The back of a servo motor needs a housing for its connections. It closes the motor to IP54 and carries two cable connectors on its top.

Zero is the joint with the motor, on the motor's axis. The motor's section there is 89 mm square with stepped corners, and has four M4 tapped holes at (±34.5, ±34.5). Between the two goes a 1 mm gasket. The resolver and its shaft end 33 mm past the joint. Its plugs and their block, at x from -23 to -11 and y within ±10.5, reach 37 mm. Behind them, five leads need a loop, so that they can be connected with this part held off.

Each connector has a flange 25.7 mm square, four M3 screws on a 19.8 mm square, and an insulating bush for a 15 mm hole with an 18 mm head, 1 mm thick. The part needs its own earth point for an M4 ring terminal. It gets hot, near 90 °C. Up to 65 mm of length. 4,000 a year.

Wire sets the length. At 55 mm with a 4 mm end wall, the inside is 51 mm deep. The resolver's plugs take 37, and 14 are left for the loop.

The cover follows the motor's section, with side walls from 3.5 mm. That is too thin for the connectors' M3 threads, so a pad on top makes the wall 7.5 mm. The threaded holes stay blind, and water can't follow them in. The connectors sit 28 mm apart, which leaves 2.3 mm between their flanges.

The four M4 screws would have to be as long as the cover. Instead, open channels in the corners run down to a 5 mm flange, and short screws do.

A boss inside the closed end takes the earth terminal on a milled, bare face.

It is die-cast in A380, which stands the heat and shields the leads. The inside draws toward the open face, the channels toward the closed end. The open face, the pad and the earth point are milled.

The part in CadQuery (millimetres):

```python
"""Rear cover."""

import math
import cadquery as cq

STOCK = 0.5  # on die-cast faces that are machined
PITCH = {3: 0.5, 4: 0.7, 6: 1, 8: 1.25}
CLEARANCE = {3: 3.4, 4: 4.5, 6: 6.6, 8: 9}
DRILL_POINT, THROUGH = 140, 70
WALL = 4
M4_DEPTH = 8
SQUARE = 89
CORNER_R = 1.5
COVER_L = 55
FLANK = [(SQUARE / 2, 15.5), (42, 19)]  # the raised band on each side
FULL_CORNER = [(42, 29), (39.5, 31.5), (39.5, 36)]
EARTH_SEAT_D = 10
COVER_EARTH_AT, COVER_EARTH_Z = (0, -20), 40  # a boss inside the cover's closed end
CHANNEL_AT, CHANNEL_D, COVER_FLANGE_T = 34.5, 16, 5
PAD_Y, PAD_W, PAD_L = 46, 55, 34
SOCKET_X = 14
SOCKET_Z = 19
SOCKET_HOLE = 15
SOCKET_PITCH = 19.8
SOCKET_BORE_L, SOCKET_DEPTH, COVER_ROOM = 11, 5.3, 77
LEAD_BUSH_SEAT = (18, 1)


def tan(angle):
    return math.tan(math.radians(angle))


def turned(points):
    """A round piece from its (radius, z) outline, revolved about Z."""
    return cq.Workplane("XZ").polyline(points).close().revolve(360, (0, 0, 0), (0, 1, 0)).val()


def drill_depth(d, depth):
    return depth + 3 * PITCH[d]


def tapped(d, depth):
    """A blind tapped hole, down from z = 0."""
    r, end = (d - PITCH[d]) / 2, drill_depth(d, depth)
    return turned([(0, 0), (d / 2, 0), (d / 2, -depth), (r, -depth), (r, -end), (0, -end - r / tan(DRILL_POINT / 2))])


def cored(d, depth, draft=2):
    """A tapered hole as cast, down from z = 0."""
    return turned([(0, STOCK), (d / 2, STOCK), (d / 2 - depth * tan(draft), -depth), (0, -depth)])


def facing(origin, way):
    return cq.Location(cq.Plane(origin=origin, normal=way))


CHANNELS = [(x, y) for x in (-CHANNEL_AT, CHANNEL_AT) for y in (-CHANNEL_AT, CHANNEL_AT)]
SOCKET_SCREWS = [(x + dx, SOCKET_Z + dz) for x in (-SOCKET_X, SOCKET_X) for dx in (-SOCKET_PITCH / 2, SOCKET_PITCH / 2) for dz in (-SOCKET_PITCH / 2, SOCKET_PITCH / 2)]


def motor_outline(corner):
    """The motor's section: a raised band on each side, and this corner."""
    eighth = FLANK + corner
    quarter = eighth + [(y, x) for x, y in eighth[::-1]]
    return [(x * c - y * s, x * s + y * c) for c, s in ((1, 0), (0, 1), (-1, 0), (0, -1)) for x, y in quarter]


def motor_section(corner):
    outline = motor_outline(corner)
    return cq.Sketch().polygon(outline + outline[:1]).vertices().fillet(CORNER_R).reset()


def downward(z):
    return cq.Plane(origin=(0, 0, z), xDir=(1, 0, 0), normal=(0, 0, -1))


def cover_room():
    """The hollow of the rear cover, which goes round the four screws' channels."""
    return (
        cq.Sketch()
        .rect(COVER_ROOM, COVER_ROOM)
        .parray(CHANNEL_AT * math.sqrt(2), 45, 360, 4)
        .circle(CHANNEL_D / 2 + 2.6, mode="s")
        .reset()
        .vertices()
        .fillet(2.6)
        .reset()
    )


def rear_cover_casting():
    """The open face is z = 0."""
    body = (
        cq.Workplane("XY", origin=(0, 0, -STOCK))
        .placeSketch(motor_section(FULL_CORNER))
        .extrude(COVER_L + STOCK, taper=0.7)
    )

    # the bevel round the closed end
    bevel = cq.Workplane("XY", origin=(0, 0, COVER_L - 2))
    crown = bevel.rect(SQUARE, SQUARE).extrude(2, taper=50)
    over = (
        cq.Workplane("XY", origin=(0, 0, COVER_L - 2))
        .box(2 * SQUARE, 2 * SQUARE, 3, centered=(True, True, False))
        .cut(crown)
    )
    body = body.cut(over)

    pad = (
        cq.Workplane("XY", origin=(0, PAD_Y - 2.75, -STOCK))
        .placeSketch(cq.Sketch().rect(PAD_W, 7).vertices().fillet(1.5).reset())
        .extrude(PAD_L + STOCK, taper=0.8)
    )
    body = body.union(pad)

    flare = (COVER_L - COVER_FLANGE_T) * tan(1)
    channels = (
        cq.Workplane(downward(COVER_L))
        .pushPoints(CHANNELS)
        .circle((CHANNEL_D + flare) / 2)
        .extrude(COVER_L - COVER_FLANGE_T, taper=1)
        .faces("<Z")
        .edges()
        .fillet(1)
    )
    body = body.cut(channels)

    room = (
        cq.Workplane("XY", origin=(0, 0, -STOCK))
        .placeSketch(cover_room())
        .extrude(COVER_L + STOCK - WALL, taper=1.1)
        .faces(">Z")
        .edges()
        .fillet(1.4)
    )
    body = body.cut(room)

    x, y = COVER_EARTH_AT
    boss = (
        cq.Workplane(downward(COVER_L - WALL))
        .center(x, -y)
        .circle((EARTH_SEAT_D + 0.2) / 2)
        .extrude(COVER_L - WALL - COVER_EARTH_Z + STOCK, taper=3)
    )
    return body.union(boss).cut(cored(2.9, 10, 1.5).moved(facing((x, y, COVER_EARTH_Z), (0, 0, -1))))


# the open face and the connectors' pad
machined = (
    cq.Workplane("XY")
    .box(2 * SQUARE, 2 * SQUARE, COVER_L, centered=(True, False, False))
    .translate((0, PAD_Y - 2 * SQUARE, 0))
)
cover = rear_cover_casting().intersect(machined)

cover = (
    cover.copyWorkplane(cq.Workplane("XY", origin=(0, 0, COVER_L)))
    .pushPoints(CHANNELS)
    .hole(CLEARANCE[4], THROUGH)
)
cover = (
    cover.copyWorkplane(cq.Workplane("ZX", origin=(0, PAD_Y, 0)))
    .pushPoints([(SOCKET_Z, x) for x in (-SOCKET_X, SOCKET_X)])
    .cboreHole(SOCKET_HOLE, LEAD_BUSH_SEAT[0], LEAD_BUSH_SEAT[1], SOCKET_BORE_L)
)
for x, z in SOCKET_SCREWS:
    cover = cover.cut(tapped(3, SOCKET_DEPTH).moved(facing((x, PAD_Y, z), (0, 1, 0))))

# bare metal under the earth lug
earth = (*COVER_EARTH_AT, COVER_EARTH_Z)
cover = cover.cut(cq.Workplane("XY", origin=earth).circle(EARTH_SEAT_D / 2).extrude(-1))
cover = cover.cut(tapped(4, M4_DEPTH).moved(facing(earth, (0, 0, -1))))

result = cover
```
